- One pole of the contacts through which a robot charges itself at a wall station: 48 V, 15 A, several dockings a day. The station's spring contacts rub across its face.
- It sits in a plastic block. Datum: the block's back face.
- Pocket: 56.2 x 42.2 mm, corner radius 3.5, open to the front. Its floor is 6 mm above the datum and its rim 18 mm.
- A 10.5 mm hole runs from the middle of the floor to the back.
- Behind: a ring terminal for M5 and a brass washer 15 mm across.
- The joint must stay tight although plastic creeps when it warms.
- Dry, indoors, dusty. Two per robot, 400 a year.

A terminal clamped against plastic works loose as the plastic creeps, and then it heats up. So this plate brings its own metal to the back of the block. A boss, 10 mm thick and 6.2 long, passes through the hole and stands 0.2 mm out of the back face. Washer and terminal are screwed against copper, not against plastic.

A boss that ends level with the back face would not make that sure. The washer is wider than the hole, so a boss of 6 mm that comes out only 0.1 mm short leaves the washer on the plastic, and the joint can creep loose. That is why the boss is 6.2 mm long, +0.1/0. It stands at least 0.1 mm proud of a floor of 6 ± 0.1 mm. The plate gets up to 0.4 mm of play in depth, and the washer still holds it in the block.

The boss's ring round the M5 hole is 59 mm², so 15 A makes 0.25 A/mm², which stays cool.

Plate and boss are one piece, milled from copper bar, so there is no joint between contact face and boss end. The brass washer lies between boss and terminal, and carries the current on. The plate is 56 x 42 mm with 0.1 mm of play all round, and 12 thick, which brings it flush with the block. The thread is 10 mm deep and comes in from the boss. With its run-out it leaves more than 6 mm of solid copper behind the rubbing face, for wear.

The model, in OpenSCAD:

```openscad
// Charging plate. Origin in the middle of the pocket's floor, 6 mm above the datum; z points to the front, and the boss lies below z = 0.

$fn = 96;

PITCH = 0.8;  // M5, coarse thread
TAP_DRILL = 4.2;
CHARGER_T = 18;
CONTACT_T = 12;
BOSS_PROUD = 0.2;  // stands out of the block's back, so that the washer bears on copper
CONTACT_BOSS = CHARGER_T - CONTACT_T + BOSS_PROUD;  // +0.1/0
CONTACT_WIDTH = 56;
CONTACT_HEIGHT = 42;
CONTACT_R = 3.5;
m = 5;
eps = 0.01;

// Cutter for a blind thread going up from z = 0, with the drilled run-out beyond it.
module tapped(m, depth) {
    translate([0, 0, -eps])
        cylinder(d = m, h = depth + eps);
    cylinder(d = TAP_DRILL, h = depth + 2 * PITCH);
}

module rounded_rectangle(width, height, r) {
    offset(r = r)
        square([width - 2 * r, height - 2 * r], center = true);
}

difference() {
    union() {
        linear_extrude(CONTACT_T)
            rounded_rectangle(CONTACT_WIDTH, CONTACT_HEIGHT, CONTACT_R);
        translate([0, 0, -CONTACT_BOSS])
            cylinder(r = m, h = CONTACT_BOSS + eps);
    }
    translate([0, 0, -CONTACT_BOSS])
        tapped(m, 2 * m);
}
```
